A chain-tensioning sprocket turns on a sealed 6001 bearing, 12 mm bore and 8 mm wide, whose middle must stand 40.9 mm off a 10 mm steel side plate. What is wanted is the fixed support between plate and bearing: the plate has a vertical slot 10 mm wide for adjustment, with an M8 T-nut behind it, and an M8 bolt with a 16 mm collar closes the assembly from the bearing's side. The chain presses on the sprocket with up to 1,680 N when it is worn and the sprocket stands at the slot's end, mostly along the slot and in a drive that reverses; only the bearing's inner ring, 17 mm outside, may be touched, and 200 supports are needed a year.

One bolt through the middle can clamp everything, so the support is a hollow post turned from C45. Its 8.5 mm bore takes the M8 bolt.

The foot is 24 mm across, to bridge the 10 mm slot with 7 mm on each side. The chain's force has a lever of 40.9 mm: 1,680 N × 0.0409 m = 69 N·m, which needs about 6.3 kN of clamping to keep the foot from tipping. Holding 1,680 N along the slot by friction at 0.15 needs 11.2 kN, which an M8 bolt of class 8.8 gives.

For its last 2 mm before the bearing the post narrows to 16 mm, so it touches only the inner ring. The bearing's face lies at 36.9 mm. Its seat is 11.98 mm, a slip fit, and ends 0.2 mm short of the bearing's far face, so the collar presses on the ring and not on the post.

The model, in FreeCAD:

```python
"""Long idler post."""

import FreeCAD as App
import Part
from FreeCAD import Vector

SIDE_IN = 463
LANE_FACE = 530
WHEEL_SET_IN = 28
STUB_START = 55.5
SLIP = 0.02
CHAIN_08B = (12.7, 8.5, 17, 11.8, 7.2, 1)
WHEEL_SPROCKET_LENGTH = 28
SPROCKET_OUT = LANE_FACE - WHEEL_SET_IN - STUB_START
SPROCKET_IN = SPROCKET_OUT - WHEEL_SPROCKET_LENGTH
LANE_PLANE = {-1: SPROCKET_OUT - CHAIN_08B[4] / 2, 1: SPROCKET_IN + CHAIN_08B[4] / 2}  # from the machine's middle to its left (-1) and right (1) chain, as SIDE_IN is to the plate; this post serves the right one
IDLER_BORE = 12
IDLER_WIDTH = 8
IDLER_RING = 17
IDLER_FOOT = 24
IDLER_SLIDE = (92, 60, 8)
CLEAR = {3: 3.4, 4: 4.5, 5: 5.5, 6: 6.6, 8: 9, 10: 11, 12: 13.5}
SIDES = (-1, 1)


def turned(outline):
    """Revolves an outline of (radius, z) about z."""
    points = [Vector(r, 0, z) for r, z in outline]
    half = Part.Face(Part.makePolygon(points + points[:1]))
    return half.revolve(Vector(0, 0, 0), Vector(0, 0, 1), 360)


IDLER_STANDOFF = {s: SIDE_IN - LANE_PLANE[s] - IDLER_WIDTH / 2 - (IDLER_SLIDE[2] if s < 0 else 0) for s in SIDES}


def idler_post_outline(length):
    bore, seat, shoulder, end = CLEAR[8] / 2 - 0.25, (IDLER_BORE - SLIP) / 2, IDLER_RING / 2 - 0.5, length + IDLER_WIDTH - 0.2
    return [(bore, 0), (IDLER_FOOT / 2, 0), (IDLER_FOOT / 2, length - 2), (shoulder, length - 2), (shoulder, length), (seat, length), (seat, end - 0.5), (seat - 0.5, end), (bore, end)]


length = IDLER_STANDOFF[1]

post = turned(idler_post_outline(length))

result = post
Part.show(result)
```
